- Insulates one long side of a field coil from its steel pole, in a four-pole rotor.
- 9,600 a year.
- Datum: the pole's centre line and the rotor axis.
- Pole flank: 45 mm from the centre line, up to the shoe's underside at 116 mm from the axis. The shoe reaches out to 82 mm from the centre line.
- The pole with its end plates is 181 mm long. An insulating end piece, 10 mm thick, continues the flank at each end.
- Coil: wound in place under tension, from 60 mm out up to the shoe, and 32 mm thick.
- At 2,000 rpm the coil presses on the shoe with about 1.2 MPa.
- Field voltage 56 V direct, with surges of some hundred volts; hot winding, varnished.

The coil touches steel on two faces, the flank and the underside of the shoe, and the corner between them is where a joint would leak. One sheet folded to an L covers both without a joint.

Aramid paper, 0.5 mm thick, stands the heat and the pressure. It is die-cut flat and folded hot with a 0.5 mm inner radius, so that it sits close in the corner.

Under the shoe the liner runs the full 37 mm to the tip, 4.5 mm past the coil's side. Down the flank it ends 54 mm from the axis, 6 mm below the lowest turns. Lengthwise it measures 191 mm, so it laps the insulating end piece by 5 mm at each end. Every edge of the coil therefore has paper beyond it before bare steel begins.

The model, in build123d:

```python
"""Pole liner. Stands out past the damper plates, and laps the end supports."""

from math import radians, sin, tan
from build123d import *

CORE_L = 175
POLE_W = 90
SHOE_W = 164
SHOE_UNDER = 116
DAMPER_T = 3
POLE_LINER_T = 0.5
POLE_CUFF = 5
COIL_FOOT = 60
POLE_L = CORE_L + 2 * DAMPER_T


def outline(corners):
    """A face through corners (x, y) or (x, y, radius)."""
    spots, stops, edges = [Vector(c[0], c[1]) for c in corners], [], []
    for k, (corner, spot) in enumerate(zip(corners, spots)):
        if len(corner) == 2:
            stops.append((spot, spot))
            continue
        back, on = (spots[k - 1] - spot).normalized(), (spots[(k + 1) % len(spots)] - spot).normalized()
        half, r = radians(back.get_angle(on)) / 2, corner[2]
        stops.append((spot + back * (r / tan(half)), spot + on * (r / tan(half))))
        edges.append(Edge.make_three_point_arc(stops[-1][0], spot + (back + on).normalized() * (r / sin(half) - r), stops[-1][1]))
    edges += [Edge.make_line(stops[k - 1][1], stop[0]) for k, stop in enumerate(stops) if (stop[0] - stops[k - 1][1]).length > 1e-6]
    face = Face(Wire(edges))
    return face if face.normal_at().Z > 0 else -face


def folded(line, t, radii):
    """The section of a sheet that lies on the left of a line, with these inner bend radii."""
    spots = [Vector(*p) for p in line]
    ways = [(b - a).normalized() for a, b in zip(spots, spots[1:])]
    lefts = [Vector(-w.Y, w.X) for w in ways]
    this, other = [line[0]], [tuple(spots[0] + lefts[0] * t)[:2]]
    for k, r in enumerate(radii):
        turns_left = ways[k].cross(ways[k + 1]).Z > 0
        across = spots[k + 1] + (lefts[k] + lefts[k + 1]) * (t / (1 + lefts[k].dot(lefts[k + 1])))
        this.append((*line[k + 1], r + t if turns_left else r))
        other.append((across.X, across.Y, r if turns_left else r + t))
    return outline([*this, line[-1], tuple(spots[-1] + lefts[-1] * t)[:2], *other[::-1]])


POLE_LINER_LINE = [(SHOE_W / 2, SHOE_UNDER), (POLE_W / 2, SHOE_UNDER), (POLE_W / 2, COIL_FOOT - 6)]

with BuildPart() as part:
    extrude(folded(POLE_LINER_LINE, POLE_LINER_T, [POLE_LINER_T]), POLE_L / 2 + POLE_CUFF, both=True)

result = part.part
```
